Three 38 mm supply cores enter a switchgear house from above, turn round a loop near the floor and rise again. Design the support that holds their cleats. It stands on the sheet-steel floor, upright, beside the loop.

Take u forward from the point below the cable's entry, in the loop's plane, and h up from the floor. The cleats' bases lie in one plane, 48 mm to the side of the cores' middle. Seven cleats each have one M10 × 20 screw with 7 mm under its head, put in from the cores' side:

- three for the bundle: (14, 317), (232, 99), (530, 19)
- one for two cores: (715, 30)
- three for single cores: (911, 221), (1096, 188), (1281, 188)

In a fault peaking at 62.5 kA, a core pulls on its cleat with up to 0.17 × 62.5² × 290 / 38 = 5.1 kN. The room is damp at night. We need 40 a year.

All seven cleats sit in one plane, so a single flat plate can carry them and keep the loop's shape true. Separate posts would each have to be set out and welded on their own. The plate is 6.35 mm mild steel, laser cut, tapped, welded to the floor along its foot and painted.

Its outline follows the cores. It is 395 mm high at the rear, where they come down, drops to 145 mm beside the lowest part of the loop, and rises to 280 mm where they part and climb. Each screw then has steel around it, without a full-height sheet in the room. The plate is 1345 mm long and reaches past the first and last screws by 34 and 44 mm.

The threads are cut in the plate itself. M10 gets about four turns in 6.35 mm, and the screw, which reaches 13 mm past the cleat, goes right through. Every cleat can so be fixed from the cores' side, with no nut behind.

The model, in FreeCAD:

```python
"""Loop plate. Stands on the floor behind the cores' loop and carries its cleats; in the loop's plane.

x is u. y is the height over the underside of the house's base, so the floor, h = 0, lies at y = 105.04. The cleats sit on the face at z = 6.35.
"""

import math
import FreeCAD as App
import Part
from FreeCAD import Vector

T = 3.04  # the floor's sheet, 11 gauge
PLATE = 6.35
BASE_H = 102
FLOOR = BASE_H + T
SUPPLY_CABLE_D = 38
LOOP_R, RISE_R, LOOP_FOOT = 530, 495, 190  # the cores' loop: its radii down and up again, for 12 diameters or more inside each core, and its lowest height
GLAND_PITCH = 185
GLAND_U = [LOOP_R + RISE_R + GLAND_PITCH * k for k in (2, 1, 0)]  # along the loop's plane, from the roof entry
SUPPLY_CLEAT = (82, 7, 50)
LOOP_CLEATS, CORE_CLEAT_ANGLE = (30, 60, 90), 135  # degrees round the loop
TREFOIL_R, TREFOIL_ANGLES = SUPPLY_CABLE_D / math.sqrt(3), (240, 120, 0)  # where the cores lie in a cleat, from the inside of the bend
CLEAT_EAR = 25  # a cleat's screw beside its bore


def polar(r, angle, centre=(0, 0)):
    return centre[0] + r * math.cos(math.radians(angle)), centre[1] + r * math.sin(math.radians(angle))


def rounded_edges(points):
    """Lines and arcs round a closed outline of (u, v) or (u, v, radius)."""
    turns = []
    for before, here, after in zip(points[-1:] + points[:-1], points, points[1:] + points[:1]):
        p = Vector(here[0], here[1], 0)
        if len(here) < 3:
            turns.append((p, None, p))
            continue
        a, b = ((Vector(q[0], q[1], 0) - p).normalize() for q in (before, after))
        half = math.acos(a.dot(b)) / 2
        leg = here[2] / math.tan(half)
        turns.append((p + a * leg, p + (a + b).normalize() * (here[2] / math.sin(half) - here[2]), p + b * leg))
    edges = []
    for (start, middle, end), following in zip(turns, turns[1:] + turns[:1]):
        if middle is not None:
            edges.append(Part.Arc(start, middle, end).toShape())
        if (following[0] - end).Length > 1e-6:
            edges.append(Part.LineSegment(end, following[0]).toShape())
    return edges


def prism(points, length):
    """Extrudes an outline with rounded corners."""
    return Part.Face(Part.Wire(rounded_edges(points))).extrude(Vector(0, 0, length))


def loop_cleats():
    """The bore and the places (angle, onward, lift) of each kind: the trefoil parts at the loop's foot, where its upper core rises first."""
    lifts = [polar(TREFOIL_R, angle)[0] for angle in TREFOIL_ANGLES]
    return {"Supply cleat": (SUPPLY_CLEAT[0], [(angle, 0, 0) for angle in LOOP_CLEATS]),
            "Twin cleat": (SUPPLY_CABLE_D, [(LOOP_CLEATS[-1], GLAND_PITCH, lifts[0])]),
            "Core cleat": (SUPPLY_CABLE_D, [(CORE_CLEAT_ANGLE, u - GLAND_U[-1], lift) for u, lift in zip(GLAND_U, lifts)])}


def cleat_screw(bore, angle, onward, lift):
    """For a cleat so many degrees round the loop: its screw lies outside the bend."""
    r = LOOP_R if angle <= 90 else RISE_R
    return polar(-(r + bore / 2 + CLEAT_EAR), angle, (LOOP_R + onward, LOOP_FOOT + lift + r))


screws = [cleat_screw(bore, *place) for bore, places in loop_cleats().values() for place in places]
start, far = -20, GLAND_U[0] - 70
plate = prism([(start, FLOOR), (far, FLOOR), (far, 385, 20), (780, 385, 20), (640, 250, 40), (400, 250, 40), (120, 500, 20), (start, 500, 20)], PLATE)
holes = [Part.makeCylinder(10 / 2, PLATE + 2, Vector(u, v, -1)) for u, v in screws]

result = plate.cut(holes)
Part.show(result)
```
